- Holds a vacuum solenoid valve upright on the floor of an aluminium channel, in a cleanroom at 20 to 25 °C.
- Datum: the valve's axis where it meets the floor; x right, y back.
- Valve: 27 mm square, 81 mm high, 0.18 kg. Its only fixing threads are two M3, 4.5 mm deep, in its underside at (9, 9) and (-9, -9) mm. The underside stands 7 mm above the floor.
- Floor: 6 mm thick, M3 threads at x ±22.5, y 0. Screws can be driven only from above.
- Room: a 12 mm washer lies on the floor to the left, with its near edge at x -29. The floor's front edge is at y -20.5. The channel's roof lies over the whole foot, 116 mm above the floor.
- Load: the valve's weight, 0.18 x 9.81 = 1.8 N, and light pulls from its tubes.
- 60 a year are needed.

The valve's threads are reached only from below, and the floor's only from above. A hat section serves both: the valve is fixed to the raised middle on the bench, and the two feet are then screwed down beside it.

The valve weighs under 2 N, so thin sheet is enough. The foot is laser-cut from 1.2 mm stainless 304 and given four bends, which needs no tooling of its own at 60 a year. M3 x 5 screws through that thickness reach 3.8 mm into the valve's 4.5 mm threads.

The middle stands 5.8 mm clear of the floor, and the pan heads under it take 2.4 mm of that. It is 27 mm wide, like the valve.

The feet end 27 mm from the axis, 2 mm short of the neighbouring washer. Their screws stand 9 mm outside the valve's flanks, so a straight key passes down beside its body. On their washers the screws' heads end 1.2 + 0.5 + 3 = 4.7 mm above the floor, which leaves 111 mm under the roof, so the key must be no longer than 110 mm. The flanks of the hat slope at 60°.

CAD program (CadQuery, mm):

```python
"""Valve foot."""

import math
import cadquery as cq

BOTH = (-1, 1)
CLEARANCE = {2: 2.4, 2.5: 2.9, 3: 3.4, 4: 4.5, 5: 5.5, 6: 6.6}

PAD_Z = 32
CHANNEL_T = 6
SHELF_Z = PAD_Z + CHANNEL_T
VALVE_AT, VALVE_W = cq.Vector(-56, -54.5, 45), 27
VALVE_FOOT_T, VALVE_FOOT_L, VALVE_FOOT_SLOPE = 1.2, 54, 60
VALVE_RISE = VALVE_AT.z - SHELF_Z - VALVE_FOOT_T
VALVE_HEEL = VALVE_W / 2 + VALVE_RISE / math.tan(math.radians(VALVE_FOOT_SLOPE))
VALVE_FOOT_LINE = [(-VALVE_FOOT_L / 2, 0), (-VALVE_HEEL, 0), (-VALVE_W / 2, VALVE_RISE), (VALVE_W / 2, VALVE_RISE), (VALVE_HEEL, 0), (VALVE_FOOT_L / 2, 0)]
VALVE_SCREWS = [(9 * s, 9 * s) for s in BOTH]
VALVE_FOOT_SCREWS = [(22.5 * s, 0) for s in BOTH]

# The upper side of the sheet, with its corners shifted outwards at the bends
miter = VALVE_FOOT_T * math.tan(math.radians(VALVE_FOOT_SLOPE / 2))
shifts = [0, -miter, -miter, miter, miter, 0]
upper_line = [(x + dx, z + VALVE_FOOT_T) for (x, z), dx in zip(VALVE_FOOT_LINE, shifts)]

foot = (
    cq.Workplane("XZ")
    .polyline(VALVE_FOOT_LINE + upper_line[::-1])
    .close()
    .extrude(VALVE_W / 2, both=True)
)

# Bent at an inner radius of the sheet's thickness
foot = foot.edges("|Y and (not (<Z or >Z or <X or >X))").fillet(VALVE_FOOT_T)
foot = foot.edges("|Y and (<Z or >Z) and (not (<X or >X))").fillet(2 * VALVE_FOOT_T)

# Clearance holes for the valve's screws and the foot's own
foot = (
    foot.faces(">Z")
    .workplane(origin=(0, 0, 0))
    .pushPoints(VALVE_SCREWS + VALVE_FOOT_SCREWS)
    .hole(CLEARANCE[3])
)

result = foot
```
